- Closes the underside of a blue, see-through micro servo, holds up its circuit board and helps grip its lead.
- Datum: X from the middle of the case, heights from the joint with the middle case, mm.
- Joint: outline 23.2 x 12.2; the middle case is open inside, 21 x 10.
- Four screws, 1.0 x 18 with heads 1.9 x 0.83, at X ±10.2, Y ±4.7. Tips may reach +15.9; heads may not stand below the base.
- Motor at X -5.75: 10 across, 8 over its end-facing flats, rear face at -1.9, solder tags down to -2.6.
- Board: X -1.5 to 10.4, 9.8 wide, underside at +0.55, components facing down.
- Ribbon lead: three 1.1 wires side by side, leaving at the +X end, centred on the joint. It may be tugged with 10 N.
- The base may lie up to 5 below the joint.
- 300,000 a year, straight-pull mould.

The motor's tags set the depth. They end 2.6 mm below the joint, so the floor's inside lies at 2.7 mm and, with 1.1 mm of plastic, the base at 3.8 mm. I mould it in clear blue ABS.

The corners are stepped 1.3 mm up from the base. The screw heads then end 0.47 mm above the base, and the tips reach 15.5 mm, 0.4 mm short of their limit. A post 2.5 mm high stands over each step. In the two steps at the +X end, the feet of the end ribs would jut 0.2 mm below the screw's seat, only 0.05 mm from the head. The screw has 0.1 mm of play in its hole, so the head could catch on them: I therefore cut the steps after the ribs, to their full 1.3 mm, which leaves about 0.4 mm between each head and the wall of its step.

Five ribs stand on the inner walls. Their tips rise 0.55 mm above the rim and fit inside the middle case with 0.05 mm of gap, so they locate the cover without a separate lip. Four of them also carry the board.

The end wall has half of a 0.9 mm notch. With its other half above, it squeezes the 1.1 mm wires by 18%; whether that holds 10 N is to be tested.

CAD program (build123d, mm):

```python
"""Bottom cover. Tray with stepped corners for the screw heads; z = 0 is the base."""

from build123d import *

LENGTH, CORNER_R, EDGE_R = 23, 0.5, 0.25
WIDTH = 12  # at 11.5 the wall beside the motor is thinner than the 0.9 that ABS fills
DECK = 15.2
LOW_SEAM = 3.8  # between bottom cover and middle case
MOTOR_X = -5.75
WALL = 1.1
ROOM_R = 0.3
DRAFT, LIP_DRAFT = 0.5, 5
FLARE = 0.1  # the middle case is flush with the top cover, and its draft widens it this much a side toward the lower seam
SIDE, END = WIDTH / 2 + FLARE - WALL, LENGTH / 2 + FLARE - WALL  # inner faces of the walls there
GAP = 0.05
AIR = 0.15
FLOAT = 0.1
RECESS = 0.2  # depth of a hollow in the top of the middle case, partly over the motor
SCREW_X, SCREW_Y, POST_R, STEP_R, STEP_H = 10.2, 4.7, 1.5, 1.35, 1.3
CLEAR_D = 1.2
SCREWS = [(i * SCREW_X, j * SCREW_Y) for i in (-1, 1) for j in (1, -1)]
SEAT = DECK - RECESS - WALL
MOTOR_D = 10
MOTOR_FLATS = 8
MOTOR_L = 12
WIRE_D = 1.1
NOTCH_H = 0.9
BOARD_Z = LOW_SEAM + WIRE_D / 2
RIB_X, RIB_W, RIB_H, END_RIB_Y, END_TIP_Y = 2.2, 1, 0.7, 3.2, 2.4
UP = (Align.CENTER, Align.CENTER, Align.MIN)


def low_seam():
    """The outside of the case at its lower seam."""
    with BuildSketch(mode=Mode.PRIVATE) as plan:
        RectangleRounded(LENGTH + 2 * FLARE, WIDTH + 2 * FLARE, CORNER_R + FLARE)
    return plan.sketch


def room(inset=0, post=POST_R):
    """The inside of the case, between its walls and corner posts."""
    with BuildSketch(mode=Mode.PRIVATE) as plan:
        Rectangle(LENGTH - 2 * (WALL + inset), WIDTH - 2 * (WALL + inset))
        with Locations(*SCREWS):
            Circle(post, mode=Mode.SUBTRACT)
        along, across = plan.vertices().group_by(Axis.X), plan.vertices().group_by(Axis.Y)
        fillet(along[0] + along[-1] + across[0] + across[-1], ROOM_R)
    return plan.sketch


def motor_outline(more=0):
    with BuildSketch(mode=Mode.PRIVATE) as plan:
        Circle(MOTOR_D / 2 + more)
        Rectangle(MOTOR_FLATS + 2 * more, 2 * MOTOR_D, mode=Mode.INTERSECT)
    return plan.sketch


def drafted(plan, start, end, angle=DRAFT, edge_r=0):
    """A plan extruded from one height to another, narrowing by the draft on its way; edge_r rounds its far end."""
    way = (0, 0, 1 if end > start else -1)
    prisms = [Solid.extrude(Pos(0, 0, start) * face, (0, 0, end - start)) for face in plan.faces()]
    prisms = [p.draft(p.faces().filter_by(Plane.XY, reverse=True), Plane((0, 0, start), z_dir=way), angle) for p in prisms]
    return [p.fillet(edge_r, p.edges().group_by(Axis((0, 0, 0), way))[-1]) if edge_r else p for p in prisms]


step_roof = STEP_H + WALL
with BuildPart() as cover:
    add(drafted(low_seam(), LOW_SEAM, 0))
    fillet(cover.edges().group_by(Axis.Z)[0], EDGE_R)
    # Inside, with the walls hollowed beside the motor
    add(drafted(room(-FLARE), LOW_SEAM, step_roof), mode=Mode.SUBTRACT)
    add(drafted(room(-FLARE, STEP_R + WALL), LOW_SEAM, WALL, edge_r=EDGE_R), mode=Mode.SUBTRACT)
    add(drafted(Pos(MOTOR_X, 0) * motor_outline(AIR), LOW_SEAM, SEAT - MOTOR_L - FLOAT), mode=Mode.SUBTRACT)
    # Ribs that carry the board; their tips stand above the rim and locate the cover
    with BuildSketch(Plane.XY.offset(WALL)):
        with Locations((RIB_X, SIDE), (RIB_X, -SIDE)):
            Rectangle(RIB_W, 2 * RIB_H)
        with Locations((END, END_TIP_Y), (END, -END_TIP_Y), (END, END_RIB_Y), (END, -END_RIB_Y), (-END, 0)):
            Rectangle(2 * RIB_H, RIB_W)
    extrude(amount=LOW_SEAM - WALL)
    side, end = SIDE - (RIB_H + GAP) / 2, END - (RIB_H + GAP) / 2
    with BuildSketch(mode=Mode.PRIVATE) as tips:
        with Locations((RIB_X, side), (RIB_X, -side)):
            Rectangle(RIB_W, RIB_H - GAP)
        with Locations((end, END_TIP_Y), (end, -END_TIP_Y), (-end, 0)):
            Rectangle(RIB_H - GAP, RIB_W)
    add(drafted(tips.sketch, LOW_SEAM, BOARD_Z, LIP_DRAFT))
    # Steps and holes for the screws, cut after the ribs so that no rib's foot stands beside a head
    with BuildSketch(mode=Mode.PRIVATE) as steps:
        with GridLocations(2 * (SCREW_X + STEP_R), 2 * (SCREW_Y + STEP_R), 2, 2):
            RectangleRounded(4 * STEP_R, 4 * STEP_R, STEP_R)
    add(drafted(steps.sketch, 0, STEP_H), mode=Mode.SUBTRACT)
    with Locations(*SCREWS):
        Cylinder(CLEAR_D / 2, LOW_SEAM, align=UP, mode=Mode.SUBTRACT)
    # Half of the notch that grips the lead
    with BuildSketch(Plane.YZ.offset(END - GAP)):
        with Locations((0, LOW_SEAM)):
            SlotOverall(3 * WIRE_D + AIR, NOTCH_H)
    extrude(amount=2 * WALL, mode=Mode.SUBTRACT)

result = cover.part
```
